Design the large wheel of the first gear stage in an electric buggy's rear axle. Positions are along its shaft, from the gear case's joint plane.

- Driven by a spur pinion: module 2, 21 teeth, 20°, face from 13 to 35 mm, axis 83 mm away.
- Sits on a 25.00 mm shaft seat that starts at a 32 mm shoulder at 14 mm. The shaft has a keyway for an 8 x 7 x 25 mm key, middle at 28.5 mm.
- A 6204 bearing begins at 43 mm. Only its inner ring, 28.6 mm outside, may be touched.
- The differential's body, 86 mm across, turns beside it on an axis 110 mm away, opposite the pinion. The ring gear's near face is at 10 mm.
- Torque 177 N m peak, reversing with every change between drive and braking.
- Splash oil; 20 wheels a year.

At module 2 the 83 mm centre distance gives 62 teeth and a tip radius of 64 mm. The differential's body leaves 110 - 43 = 67 mm, so the wheel passes it by 3 mm.

At 177 N m a key alone would see about 280 MPa on its flanks and work loose as the torque reverses, so the wheel is shrunk on. The bore is 24.96 mm, 0.04 mm under the shaft. The 20 mm under the teeth alone then grip with about 330 N m at a friction of 0.12, keyway deducted. The key is a reserve.

The rim is a plain 20 mm disc from 14 to 34 mm, 4 mm clear of the ring gear. A 37 mm hub carries on toward the bearing and lengthens the grip. Its last millimetre narrows to 28.4 mm, so it presses on the inner ring only.

16MnCr5 is turned, broached, hobbed and case-hardened. The bore is ground last, because the shrink fit depends on hundredths.

The model, in CadQuery:

```python
"""Counter wheel."""

import math
import cadquery as cq

LEAD_IN = 0.5
WHEEL_SHRINK = 0.04
KEYS = {6: (6, 3.5, 2.8), 8: (7, 4, 3.3)}  # DIN 6885 by width: height, depth in the shaft, depth in the hub
FAST = (2, 21, 62)
BACKLASH = 0.15
BEARING_Y = 43
FAST_Y = (14, 34)
SHAFT_D = 25


def bore_of(d, low, high):
    """A bore with a lead-in at each end."""
    r = d / 2
    return (
        cq.Workplane("XZ")
        .polyline([(0, low), (r + LEAD_IN, low), (r, low + LEAD_IN), (r, high - LEAD_IN), (r + LEAD_IN, high), (0, high)])
        .close()
        .revolve(360, (0, 0, 0), (0, 1, 0))
    )


def teeth(plane, module, count, shift=0, lash=BACKLASH):
    """The outline of an involute spur gear of 20 degrees, with a tooth on +X."""
    pressure, pitch_r = math.radians(20), module * count / 2
    base, tip, root = pitch_r * math.cos(pressure), pitch_r + module * (1 + shift), pitch_r - module * (1.25 - shift)
    involute = lambda angle: math.tan(angle) - angle
    thick = (module * (math.pi / 2 + 2 * shift * math.tan(pressure)) - lash) / (2 * pitch_r) + involute(pressure)
    half = lambda r: thick - involute(math.acos(min(base / r, 1)))
    polar = lambda r, angle: (r * math.cos(angle), r * math.sin(angle))
    radii = [root + (tip - root) * k / 6 for k in range(7)]
    step = 2 * math.pi / count
    outline = plane.moveTo(*polar(root, -half(root)))
    for k in range(count):
        middle = k * step
        rising, falling = ([polar(r, middle + sign * half(r)) for r in radii] for sign in (-1, 1))
        outline = (
            outline.spline(rising[1:], includeCurrent=True)
            .threePointArc(polar(tip, middle), falling[-1])
            .spline(falling[-2::-1], includeCurrent=True)
            .threePointArc(polar(root, middle + step / 2), polar(root, middle + step - half(root)))
        )
    return outline.close()


def hub_keyway(bore, width):
    """DIN 6885 keyway on +X, right through."""
    return cq.Workplane("XY").box(bore / 2 + KEYS[width][2], width, 2000, centered=(False, True, True))


gear = teeth(cq.Workplane("XY", origin=(0, 0, FAST_Y[0])), FAST[0], FAST[2]).extrude(FAST_Y[1] - FAST_Y[0])
hub = (
    cq.Workplane("XY", origin=(0, 0, FAST_Y[1]))
    .circle(37 / 2)
    .extrude(BEARING_Y - 1 - FAST_Y[1])
    .edges(">Z")
    .chamfer(LEAD_IN)
)
collar = cq.Workplane("XY", origin=(0, 0, BEARING_Y - 1)).circle(28.4 / 2).extrude(1)

result = (
    gear.union(hub)
    .union(collar)
    .cut(bore_of(SHAFT_D - WHEEL_SHRINK, FAST_Y[0], BEARING_Y))
    .cut(hub_keyway(SHAFT_D, 8))
)
```
